Two of these join the uprights of a serving robot, one above the other. The same part is to serve at both heights.

Datum: the robot's middle, and the uprights' screw line. The uprights' outer faces are 230 mm apart, each with two M5 threads, 14 mm above and below the part's middle. The uprights reach 20 mm behind and ahead of the screw line.

The rear shell seats on a plane 44 mm behind that line, with M5 screws from behind at ±70 across, ±14 high; at the upper place it has only the upper two. At the lower place a tray screws on too: four M5 at ±98, ±14, through the shell. It carries 98 N, 110 mm behind the plane.

At the upper place a screwdriver must pass forward at ±50 across, 10 mm below the middle. Dry; 8,000 a year.

Shell and tray need a flat face behind the uprights, and the uprights offer threads on their outer sides. A channel does both: a web across the back and two legs that reach forward outside the uprights. It is laser-cut and bent from 3 mm 5052, 50 mm high.

The tray's upper screws pull 98 x 110/28/2 = 193 N each, 17 mm from the leg. With half the height working, less the screw's hole, the web sees 122 MPa against a yield near 190. The legs pass on 7.5 N m each, through two screws 28 mm apart: 270 N a screw.

Nothing can be held from the front, so the web takes clinched parts: nuts in 6.4 mm holes for the shell and standoffs in 7.1 mm holes for the tray. Two 10 mm holes let the screwdriver through.

The part in CadQuery (millimetres):

```python
"""Cross member. A screwdriver reaches the front shell's upper screws through it."""

import cadquery as cq

UPRIGHT_X = 110
UPRIGHT_Y = 115
TIES = (590, 880)
MEMBERS = [(505, 38), (755, 66), (890, 66)]  # z and rear x; the lower two carry the trays
TRAY_MOUNTS = (98, 14)
CLEAR = {3: 3.4, 4: 4.5, 5: 5.5, 6: 6.6}
MOUNT_HOLE = 7.1
CLINCH_HOLE = {4: 5.4, 5: 6.4}
DRIVER_WAY = 10
SIDES = (1, -1)
THICKNESS = 3
BEND_RADIUS = 4  # Inside: one thickness, and a third more in 3 mm aluminium.


def pairs(*points):
    """Points (y, z) and their twins on the right."""
    return [(side * y, z) for y, z in points for side in SIDES]


TIE_BOSSES = pairs((75, TIES[0]), (50, TIES[1]))
MEMBER_MOUNTS = pairs(*[(TRAY_MOUNTS[0], way * TRAY_MOUNTS[1]) for way in SIDES])


def bent(x, start, end):
    """A sheet bent to its section, from start to end along its bends."""
    length, height = UPRIGHT_X + 14 - x, end - start
    outside = (
        cq.Workplane("XY", origin=(x, 0, start))
        .box(length, 2 * (UPRIGHT_Y + THICKNESS), height, centered=(False, True, False))
        .edges("|Z and <X")
        .fillet(BEND_RADIUS + THICKNESS)
    )
    inside = (
        cq.Workplane("XY", origin=(x + THICKNESS, 0, start))
        .box(length - THICKNESS, 2 * UPRIGHT_Y, height, centered=(False, True, False))
        .edges("|Z and <X")
        .fillet(BEND_RADIUS)
    )
    return outside.cut(inside)


def cross_member(x, *ways):
    """Built about z = 0, with X forward and the uprights' screw line at x = 110. Its nuts take the rear shell's screws; at the lower place, standoffs take the tray's screws."""
    member = bent(x, -25, 25)
    for diameter, points in ((CLINCH_HOLE[5], pairs((70, -14), (70, 14))), (MOUNT_HOLE, MEMBER_MOUNTS), *ways):
        member = member.cut(
            cq.Workplane("YZ", origin=(x, 0, 0)).pushPoints(points).circle(diameter / 2).extrude(5, both=True)
        )
    return member.cut(
        cq.Workplane("XZ")
        .pushPoints([(UPRIGHT_X, -14), (UPRIGHT_X, 14)])
        .circle(CLEAR[5] / 2)
        .extrude(UPRIGHT_Y + 5, both=True)
    )


result = cross_member(MEMBERS[1][1], (DRIVER_WAY, [(y, z - MEMBERS[2][0]) for y, z in TIE_BOSSES[2:]]))
```
